A cable clamp is screwed to the back of a square steel post, 50 mm outside with 3 mm walls. The M4 screws come from the front and run right through the hollow post, and tightening them would pull its walls together. Design the piece that prevents this; there is one round each screw.

Measure from the post's front face, going back. The front wall has an 8.2 mm hole from 0 to 3 mm. The rear wall, from 47 to 50 mm, has a 4.5 mm hole. The screw's head is 7 mm across and sits at the front; it should not sink in, and the piece should not stand out. Each screw pulls with about 3 kN.

The post is painted before this goes in, so the piece gets no paint of its own. 24 a year.

The screw's pull has to reach the rear wall without touching the front one. A tube 47 mm long does that: it passes through the front wall, bears on the inside of the rear one and ends flush with the front face, where the screw head sits on it.

It is 8 mm outside, so it slides through the 8.2 mm hole and is wider than both the 7 mm head and the 4.5 mm hole behind. The bore is 4.5 mm, clear of the M4 screw. Under the screw head the ring has 23 mm², so 3 kN presses it with about 130 MPa.

It is cut from 8 mm bright bar in 303 stainless, which machines well and needs no coating; only the ends are faced and chamfered 0.3 mm. The bore is over ten diameters long, so it is drilled from both ends.

CAD program (build123d, mm):

```python
"""Saddle sleeve. It passes the post's front wall and bears on the rear one, so that its screw can't crush the tube."""

from build123d import *

STANDING = (Align.CENTER, Align.CENTER, Align.MIN)
CLEARANCE = {4: 4.5, 5: 5.5, 6: 6.6}
POST = 50
POST_WALL = 3
SADDLE_SLEEVE_D = 8
outside = SADDLE_SLEEVE_D
inside = CLEARANCE[4]
length = POST - POST_WALL
edge = 0.3

with BuildPart() as body:
    Cylinder(outside / 2, length, align=STANDING)
    if edge:
        chamfer(body.edges().filter_by(GeomType.CIRCLE), edge)
    Cylinder(inside / 2, length, align=STANDING, mode=Mode.SUBTRACT)

result = body.part
```
